The lid of a sterile culture vessel has a spare port for 19 mm fittings, and this part shuts it until it is needed, going in and out by hand. From the lid's top face the port has an M26 x 1 thread down to 7.5 mm, a flat ledge at 9 mm, and below it a smooth 19 mm bore to the underside at 16 mm, bevelled to 20 mm at the ledge. It must hold 0.5 bar, leave no pocket for culture under the lid, and bear steam at 121 °C, detergent and 70% ethanol, in a quantity of 300 a year.

The port already offers a thread, a stop and a sealing bore, and the plug uses them in that order from the top. It is turned in one piece from 316.

The shoulder lands on the ledge 9 mm down. The head's underside then stays 4 mm above the lid, so it can't touch first. From the ledge an 18.95 mm nose reaches to 16 mm and ends flush with the lid's underside, which leaves no recess but its 0.5 mm chamfer and the narrow gap up to the O-ring.

An O-ring 15.6 x 1.78 lies in the nose, below the thread, so the thread stays out of the sterile space. Its groove is 16.2 mm at the root and leaves (19 − 16.2) / 2 = 1.4 mm for the cord, a squeeze of about 21%.

Pressure pushes with only 0.05 × 284 = 14 N, which 6 mm of engaged thread holds easily. The head is 28 mm wide, 10 mm high and knurled for the fingers.

The part in CadQuery (millimetres):

```python
"""Large plug. Sealed nose, M26 x 1 thread and knurled head; it seats on the port's ledge."""

import cadquery as cq

LID_T = 16
LARGE_D, LARGE_THREAD = 19, 26  # 19 mm ports, M26 x 1
SOCKET_DEPTH = 9
THREAD_DEPTH = 6
PLAY = 0.05
HEAD_D, HEAD_Z, HEAD_TOP = 28, 4, 14

nose_r = (LARGE_D - PLAY) / 2
thread_r = LARGE_THREAD / 2
core_r = thread_r - 0.7
head_r = HEAD_D / 2

# Half section as (radius, z) points
outline = [
    (0, -LID_T),
    (nose_r - 0.5, -LID_T),
    (nose_r, -LID_T + 0.5),
    # O-ring 15.6 x 1.78
    (nose_r, -14),
    (16.2 / 2, -14),
    (16.2 / 2, -11.5),
    (nose_r, -11.5),
    (nose_r, -SOCKET_DEPTH),
    # thread, with a relief at each end
    (core_r, -SOCKET_DEPTH),
    (core_r, -THREAD_DEPTH),
    (thread_r, -THREAD_DEPTH + 0.7),
    (thread_r, HEAD_Z - 2),
    (core_r, HEAD_Z - 2),
    (core_r, HEAD_Z),
    # head; its knurl is drawn smooth
    (head_r, HEAD_Z),
    (head_r, HEAD_TOP - 0.8),
    (head_r - 0.8, HEAD_TOP),
    (0, HEAD_TOP),
]

result = cq.Workplane("XZ").polyline(outline).close().revolve(360, (0, 0, 0), (0, 1, 0))
```
